Lid of a window robot's suction duct. Datum: robot's middle, z above the glass. "+½" means also half a turn round.

- Duct: 68 mm wide, round ends about x ±75; motor bays to y ±52. Foam on its rim needs a face at z 33. Screw bosses (-115.6, 0), (-78.5, -40.6), (-52, 41.5), (-19, 58.2), +½.
- Inside: gearboxes to z 41.4; motors 27.7 mm across, axis z 34.5, x -28.1, y 5 to 43, +½.
- Fan inlet at the middle: spinning collar, radii 12 to 13.3, down to z 45.6. Leak there costs suction.
- To carry: fan at (-25.3, 30.2), +½, z 62.2, its walls (a spiral from radius 31.9 at 10° to 41.2 at 220°, +½) on foam at z 51.5; main board at (76, ±22), (102, ±16), z 50.5; tank at (-70, 6), (-36.4, -31.6), z 50.4; the atomiser's two 0.8 mm leads, side by side, at (-90, 25), z 49.8, and (-56, 25), z 50.7.
- Pressure sensor's tube: 5 mm, at (104, 0), lower end z 41.7.
- Vacuum 2,800 Pa.
- 50,000 a year.

The lid is large, airtight and full of mounting points, so one ABS moulding does it all and no brackets are needed.

The duct's plan is about 15,000 mm², so 2,800 Pa presses it down with some 42 N. That load closes the foam joint, and the eight screws mainly have to squeeze the foam. Walls are 1.8 mm, on a flange 2 mm thick.

The top lies at z 45, just over the gearboxes. Only the motors need more, so a round hump rises over each with 0.8 mm to spare. The seat for the fan's walls is raised to z 51.5 and dished in the middle, where the fan's inlet turns.

Round the inlet two lips stand inside and outside the spinning collar, 0.4 mm away. Air that leaks back must pass both gaps.

Bosses for fan, board and tank rise from the deck. The sensor's tube stands in a cup of 4.7 mm, which grips it; a floor with a 1.6 mm hole keeps it from slipping into the duct.

All of it pulls straight from the mould, without slides.

The part in CadQuery (millimetres):

```python
"""Duct cover."""

import math
import cadquery as cq

AXIS_X = 75  # each disc's axis from the middle; the shell's ends are round about these
PINION_TEETH = 12
FIRST_M, CLUSTER_TEETH, LAST_M, GEAR_TEETH = 0.5, 50, 0.7, 48
WORM_M, WORM_STARTS, WORM_PITCH_D, WORM_WHEEL_TEETH, WORM_PLAY = 0.8, 2, 7.2, 27, 0.05  # normal module; the play is added to the centre distance
WORM_ANGLE = math.degrees(math.asin(WORM_STARTS * WORM_M / WORM_PITCH_D))  # the worm's lead angle and the wheel's helix
WORM_PITCH = math.pi * WORM_M / math.cos(math.radians(WORM_ANGLE))
WORM_WHEEL_D = WORM_WHEEL_TEETH * WORM_PITCH / math.pi
CLUSTER_ANGLE, IDLER_ANGLE = -37, 6  # from the disc's axis to the cluster gear, and from that to the worm wheel
LAST_CENTRES, FIRST_CENTRES = LAST_M * (PINION_TEETH + GEAR_TEETH) / 2, FIRST_M * (PINION_TEETH + CLUSTER_TEETH) / 2
CLUSTER_X = LAST_CENTRES * math.cos(math.radians(CLUSTER_ANGLE))
IDLER_X = CLUSTER_X + FIRST_CENTRES * math.cos(math.radians(IDLER_ANGLE))
MOTOR_X, MOTOR_Y, MOTOR_Z = IDLER_X + (WORM_WHEEL_D + WORM_PITCH_D) / 2 + WORM_PLAY, 5, 34.5
MOTOR_D = 27.7
MOTOR_L = 37.8
DUCT_R = 34
DUCT_SPLIT = 33
DUCT_TOP = 45
DUCT_WALL = 1.8
BAY_HALF, BAY_Y, FLANGE_W = 15.6, 52, 3.2
DUCT_SCREWS = {(-40.6, 0): (-35, 0), (-3.5, -40.6): (-3, -34.9), (23, 41.5): (23, 35), (56, 58.2): (56, 53)}  # about each disc's axis, and where each ear meets the wall
TUBE_D = 5
TUBE_L = 6
FORK_Y, FORKS = 25, [(-90, 51.6), (-56, 51.6)]  # they hold the atomiser's leads: x and top
IMPELLER_D = 60
EYE_R = 12
EYE_GAP = 0.4
SHROUD_T = 1.3
VOLUTE_LINE = [(31.9, 0), (32.2, 30), (32.8, 80), (37.3, 180), (41.2, 210)]
VOLUTE_TURN = 10
FAN_Z = 52.5
FAN_DECK = 61.2
FAN_EAR_R = 39.4
FAN_EAR_ANGLE = 130
TANK_SEAM = 52
TANK_LUGS = [(-70, 6), (-36.4, -31.6)]
MAIN_Z = 50.5
MAIN_HOLES = [(76, 22), (76, -22), (102, 16), (102, -16)]
SENSOR_X = 104
TUBE_Z = MAIN_Z - 2.8 - TUBE_L
BIG_BOSS, SMALL_BOSS = (6, 2.4), (4.6, 1.85)  # outside and pilot hole for 2.9 and 2.2 thread-forming screws
ENDS = [cq.Location((-AXIS_X, 0, 0), (0, 0, 0)), cq.Location((AXIS_X, 0, 0), (0, 0, 180))]  # tank end, lamp end


def polar(r, degrees):
    return r * math.cos(math.radians(degrees)), r * math.sin(math.radians(degrees))


def tan(degrees):
    return math.tan(math.radians(degrees))


def at_both_ends(points):
    return [(way * (x - AXIS_X), way * y) for way in (1, -1) for x, y in points]


FAN_EARS = [polar(FAN_EAR_R, FAN_EAR_ANGLE + a) for a in (0, 180)]


def post(at, d, z0, z1, draft=1):
    """A round post or core pin, d across at z0, that narrows toward z1 (or widens, with a negative draft)."""
    base, way, high = cq.Vector(*at, z0), cq.Vector(0, 0, math.copysign(1, z1 - z0)), abs(z1 - z0)
    if draft:
        return cq.Solid.makeCone(d / 2, d / 2 - high * tan(draft), high, base, way)
    return cq.Solid.makeCylinder(d / 2, high, base, way)


def grown(plan, by):
    return plan.offset2D(by, "intersection")[0] if by else plan


def drafted(plan, z0, z1, draft=1, grow=0):
    """The outline, grown by grow, stands at z0 and leans in toward z1 (or out, with a negative draft)."""
    first, last = grown(plan, grow), grown(plan, grow - abs(z1 - z0) * tan(draft))
    return cq.Solid.makeLoft([first.translate(cq.Vector(0, 0, z0)), last.translate(cq.Vector(0, 0, z1))], True)


def block(x0, x1, y0, y1, z0, z1, draft=0):
    """A box that has these sides at z0 and leans in toward z1."""
    lean = abs(z1 - z0) * tan(draft)
    rims = [
        cq.Wire.makePolygon([cq.Vector(x0 + k, y0 + k, z), cq.Vector(x1 - k, y0 + k, z), cq.Vector(x1 - k, y1 - k, z), cq.Vector(x0 + k, y1 - k, z)], close=True)
        for k, z in ((0, z0), (lean, z1))
    ]
    return cq.Solid.makeLoft(rims, True)


def rib(a, b, thick, z0, z1, draft=0.6):
    """A rib from a to b in plan, thick at its root z0."""
    long, angle = math.dist(a, b), math.degrees(math.atan2(b[1] - a[1], b[0] - a[0]))
    return block(0, long, -thick / 2, thick / 2, z0, z1, draft).moved(cq.Location((*a, 0), (0, 0, angle)))


def turned(points):
    return cq.Workplane("XZ").polyline(points).close().revolve(360, (0, 0, 0), (0, 1, 0))


def joined(body, shapes):
    for shape in shapes:
        body = body.union(shape)
    return body


def pierced(body, shapes):
    for shape in shapes:
        body = body.cut(shape)
    return body


def duct_plan():
    """Inside of the duct: round the ports of both discs, with a bay for each motor."""
    left, right = MOTOR_X - AXIS_X - BAY_HALF, MOTOR_X - AXIS_X + BAY_HALF
    bay = [(right, DUCT_R), (right, BAY_Y), (left, BAY_Y), (left, DUCT_R)]
    plan = (
        cq.Workplane("XY")
        .moveTo(AXIS_X, -DUCT_R)
        .threePointArc((AXIS_X + DUCT_R, 0), (AXIS_X, DUCT_R))
        .polyline(bay + [(-AXIS_X, DUCT_R)], includeCurrent=True)
        .threePointArc((-AXIS_X - DUCT_R, 0), (-AXIS_X, -DUCT_R))
        .polyline([(-x, -y) for x, y in bay], includeCurrent=True)
        .close()
        .val()
    )
    return plan.fillet2D(5, [v for v in plan.Vertices() if abs(v.X) < AXIS_X - 1])


def spiral(inset=0):
    """The middle of one wall of the volute, from its tongue to its diffuser's mouth, or a line inset from it."""
    points = [cq.Vector(*polar(r - inset, a + VOLUTE_TURN), 0) for r, a in VOLUTE_LINE]
    tangent, arcs = cq.Vector(*polar(1, VOLUTE_TURN + 89), 0), []
    for start, end in zip(points, points[1:]):
        arcs.append(cq.Edge.makeTangentArc(start, tangent, end))
        tangent = arcs[-1].tangentAt(1)
    return arcs


def volute_plan(inset=0):
    """The volute's outline, along both spirals and across their mouths."""
    arcs = spiral(inset)[1:]
    half = [*arcs, cq.Edge.makeLine(arcs[-1].positionAt(1), arcs[0].positionAt(0) * -1)]
    return cq.Wire.assembleEdges(half + [edge.rotate(cq.Vector(0, 0, 0), cq.Vector(0, 0, 1), 180) for edge in half])


def duct_form(inset):
    """The duct cover's outer body (inset 0), or what lies inset within it: a tub with a hump over each motor and a dished seat for the fan."""
    grow = DUCT_WALL - inset
    hump = (
        cq.Workplane("XZ")
        .moveTo(MOTOR_X, MOTOR_Z)
        .circle(MOTOR_D / 2 + 0.8 + grow)
        .extrude(-BAY_Y)
        .intersect(cq.Workplane(obj=block(0, 70, MOTOR_Y - 0.8 - grow, MOTOR_Y + MOTOR_L + 0.8 + grow, DUCT_TOP - 3, 55, 2)))
    )
    dish = turned([(0, DUCT_TOP - 3), (9, DUCT_TOP - 3), (IMPELLER_D / 2 + 3.3, FAN_Z + 0.3), (0, FAN_Z + 0.3)])
    seat = cq.Workplane(obj=drafted(volute_plan(0.6), FAN_Z - 1 - inset, DUCT_TOP - 3, -1, 2 - inset)).cut(dish.translate((0, 0, -1.1 * inset)))
    form = cq.Workplane(obj=drafted(duct_plan(), DUCT_SPLIT - inset, DUCT_TOP - inset, 1, grow))
    return joined(form, [seat] + [cq.Workplane(obj=hump.val().moved(end)) for end in ENDS])


def make_duct_cover():
    flange_top, deck = DUCT_SPLIT + 2, DUCT_TOP - 1
    small = [(p, MAIN_Z) for p in MAIN_HOLES] + [(p, TANK_SEAM - 1.6) for p in TANK_LUGS]
    cover = duct_form(0).union(drafted(duct_plan(), DUCT_SPLIT, flange_top, 0, FLANGE_W))
    for ear, foot in zip(at_both_ends(DUCT_SCREWS), at_both_ends(DUCT_SCREWS.values())):
        cover = joined(cover, [post(ear, 7, DUCT_SPLIT, flange_top, 0), rib(ear, foot, 6.8, DUCT_SPLIT, flange_top, 0)])
    for r, top in ((EYE_R - EYE_GAP - 1.2, 47.4), (EYE_R + SHROUD_T + EYE_GAP, 48)):  # the shroud's collar runs between these two lips
        cover = cover.union(turned([(r, deck), (r + 1.2, deck), (r + 1.15, top), (r + 0.05, top)]))
    cover = joined(cover, [post(p, BIG_BOSS[0], FAN_DECK + 1, deck, -0.6) for p in FAN_EARS] + [post(p, SMALL_BOSS[0], top, deck, -1) for p, top in small])
    cover = joined(cover, [rib((x - 2, FORK_Y + y), (x + 2, FORK_Y + y), 1.4, top - 7, top) for x, top in FORKS for y in (-1.48, 1.48)])
    cover = pierced(cover, [duct_form(DUCT_WALL), post((0, 0), 2 * (EYE_R - EYE_GAP - 1.2), deck - 2, DUCT_TOP + 1, 0)])
    # A cup with a lead-in and a floor takes the pressure sensor's tube
    cover = joined(cover, [post((SENSOR_X, 0), TUBE_D + 2.6, deck, z, 1) for z in (TUBE_Z - 1.3, DUCT_TOP + 2)])
    cover = pierced(cover, [post((SENSOR_X, 0), d, DUCT_TOP + 2, z, draft) for d, z, draft in ((TUBE_D - 0.3, TUBE_Z, 0), (TUBE_D + 0.9, DUCT_TOP + 1, 40), (1.6, TUBE_Z - 2, 0))])
    cover = pierced(cover, [post(p, 3.2, DUCT_SPLIT, flange_top, 0) for p in at_both_ends(DUCT_SCREWS)])
    return pierced(cover, [post(p, BIG_BOSS[1], FAN_DECK + 1, FAN_Z, 0.55) for p in FAN_EARS] + [post(p, SMALL_BOSS[1], top, DUCT_TOP - 0.5, 0.55) for p, top in small])


result = make_duct_cover()
```
